- Carries a desk robot's turning axis under its deck. Datum: that axis, heights from the desk.
- Hangs on four 9 mm posts, radius 52, at 22°, 112°, 202° and 292°, ends at 54 mm, M3 threads inside.
- Bearing housing: barrel 42 mm from height 45 up; flange 59 mm, underside at 48; four M3 screws at radius 26, at 45° and every 90°. The lower bearing's 37 mm outer ring is loose in it, flush with its lower end.
- Servo below, face at 43 mm, 24.7 wide, reaching X = 35. Its output is bolted rigidly to the shaft in the bearings. M2 holes at X = 29, Y = ±10.25. Stall 2.9 N m.
- Circuit board on four M3 standoffs from height 43: (−33.5, −28), (−45, 27), (14, −31), (14, 31).
- Two lugs on the turntable above, radius 38, bottoms at 57.5 mm, must meet a stop at 180°. The turntable's underside is at 62.5.
- 50 a year.

The awkward point is the servo: its output already sits on a shaft held by two bearings. Bolting its case down hard as well would make the two fight.

So only its tail is held, by a tongue 26.4 mm wide and 1.2 mm thick. Stall puts 2.9 N m / 29 mm = 100 N on it, edgewise, which bends its root to about 13 MPa. Along the axis it bends easily. Printing the mount on its underside lays the tongue along its layers.

The rest is a PETG spider 12 mm thick, with 14 mm arms to the posts and 10 mm arms to the standoffs. The housing drops into a stepped recess, and a lip 0.2 mm below the lower bearing keeps its loose ring in.

Four tight post seats might not all fit. One locates, a slot opposite fixes the angle, and two are loose. The stop is a post 7 × 10 mm, up to 61.5 mm.

The model, in CadQuery:

```python
"""Yaw mount. A spider that hangs under the deck and carries the bearing unit, the yaw servo and the controller."""

import math
import cadquery as cq

LEAD_IN = 0.4
M2_CLEAR = 2.4
M3_COARSE = 3.6
M3_INSERT = 4.0
DECK_POST_R, DECK_POST_ANGLE, DECK_POST_D, DECK_POST_SUNK = 52, 22, 9, 1  # the yaw mount hangs on four posts
STANDOFFS = [(-33.5, -28), (-45, 27), (14, -31), (14, 31)]
SERVO_FACE = 3  # from the horn's face to the case
SERVO_HOLES = [(x, y) for x in (8.3, 29) for y in (-10.25, 10.25)]  # STS3215, horn side
YAW_HORN_Z = 46
YAW_LOWER_Z = 45
SEAT_SHOULDER_D = 34
BARREL_D = 42
FLANGE_D = 59
FLANGE_Z = 48
COLUMN_R = 26
MOUNT_R, MOUNT_TOP, ARM_W, LIP_GAP = 36, 55, 14, 0.2
TONGUE_W, TONGUE_T, TONGUE_TIP, TONGUE_ROOT, TONGUE_FRAME = 26.4, 1.2, 25, 47, 6
STOP_R = 38
STOP_L = 7
STOP_W = 10
STOP_TOP = 61.5
MOUNT_Z = YAW_HORN_Z - SERVO_FACE


def polar(radius, angle):
    return radius * math.cos(math.radians(angle)), radius * math.sin(math.radians(angle))


def circle_of(radius, count, start=0):
    return [polar(radius, start + 360 * k / count) for k in range(count)]


COLUMNS = circle_of(COLUMN_R, 4, 45)
DECK_POSTS = circle_of(DECK_POST_R, 4, DECK_POST_ANGLE)
TONGUE_SCREWS = SERVO_HOLES[2:]

height = MOUNT_TOP - MOUNT_Z
bottom = cq.Workplane("XY", origin=(0, 0, MOUNT_Z))
top = cq.Workplane("XY", origin=(0, 0, MOUNT_TOP))

mount = cq.Workplane("XY", origin=(0, 0, MOUNT_Z)).circle(MOUNT_R).extrude(height)
for places, width in ((DECK_POSTS, ARM_W), (STANDOFFS, ARM_W - 4)):
    for x, y in places:
        arm = (
            cq.Workplane("XY", origin=(x / 2, y / 2, MOUNT_Z))
            .slot2D(math.hypot(x, y) + width, width, math.degrees(math.atan2(y, x)))
            .extrude(height)
        )
        mount = mount.union(arm)
frame = (
    cq.Workplane("XY", origin=(0, 0, MOUNT_Z))
    .box(TONGUE_ROOT + TONGUE_FRAME, TONGUE_W + 2 + 2 * TONGUE_FRAME, height, centered=(False, True, False))
    .edges("|Z")
    .fillet(3)
)
stop_arm = cq.Workplane("XY", origin=(-STOP_R - STOP_L / 2, 0, MOUNT_Z)).box(
    STOP_R + STOP_L / 2, STOP_W, height, centered=(False, True, False)
)
mount = mount.union(frame).union(stop_arm)

barrel_r = BARREL_D / 2 + 0.1
flange_r = FLANGE_D / 2 + 0.5
lip_z = YAW_LOWER_Z - LIP_GAP  # the lip under it keeps the lower outer ring in its seat
seat = (
    cq.Workplane("XZ")
    .polyline([
        (0, MOUNT_Z),
        (SEAT_SHOULDER_D / 2, MOUNT_Z),
        (SEAT_SHOULDER_D / 2, lip_z),
        (barrel_r, lip_z),
        (barrel_r, FLANGE_Z - LEAD_IN),
        (barrel_r + LEAD_IN, FLANGE_Z),
        (flange_r, FLANGE_Z),
        (flange_r, MOUNT_TOP),
        (0, MOUNT_TOP),
    ])
    .close()
    .revolve(360, (0, 0), (0, 1))
)
mount = mount.cut(seat)

# the post that stops the turntable
stop = cq.Workplane("XY", origin=(-STOP_R, 0, MOUNT_TOP)).box(
    STOP_L, STOP_W, STOP_TOP - MOUNT_TOP, centered=(True, True, False)
)
mount = mount.union(stop)

# The servo hangs on its horn. A thin tongue holds its tail: stiff against the torque, it gives along the axis, so that the bearings take the thrust
servo_room = cq.Workplane("XY", origin=(0, 0, MOUNT_Z)).box(
    TONGUE_ROOT, TONGUE_W + 2, height, centered=(False, True, False)
)
tongue = (
    bottom.moveTo((TONGUE_TIP + TONGUE_ROOT) / 2, 0)
    .rect(TONGUE_ROOT - TONGUE_TIP, TONGUE_W)
    .pushPoints(TONGUE_SCREWS)
    .circle(M2_CLEAR / 2)
    .extrude(TONGUE_T)
)
mount = mount.cut(servo_room).union(tongue)

# One post's seat locates the mount, the slot opposite clocks it, and the other two leave room
close, wide = DECK_POST_D + 0.3, DECK_POST_D + 1.3
mount = (
    mount.copyWorkplane(top)
    .pushPoints([DECK_POSTS[0]])
    .circle(close / 2)
    .pushPoints([DECK_POSTS[2]])
    .slot2D(wide, close, DECK_POST_ANGLE)
    .pushPoints(DECK_POSTS[1::2])
    .circle(wide / 2)
    .cutBlind(-DECK_POST_SUNK)
)
mount = mount.copyWorkplane(top).pushPoints(DECK_POSTS).hole(M3_COARSE)
mount = mount.copyWorkplane(top).pushPoints(COLUMNS + STANDOFFS).hole(M3_INSERT)

result = mount
```
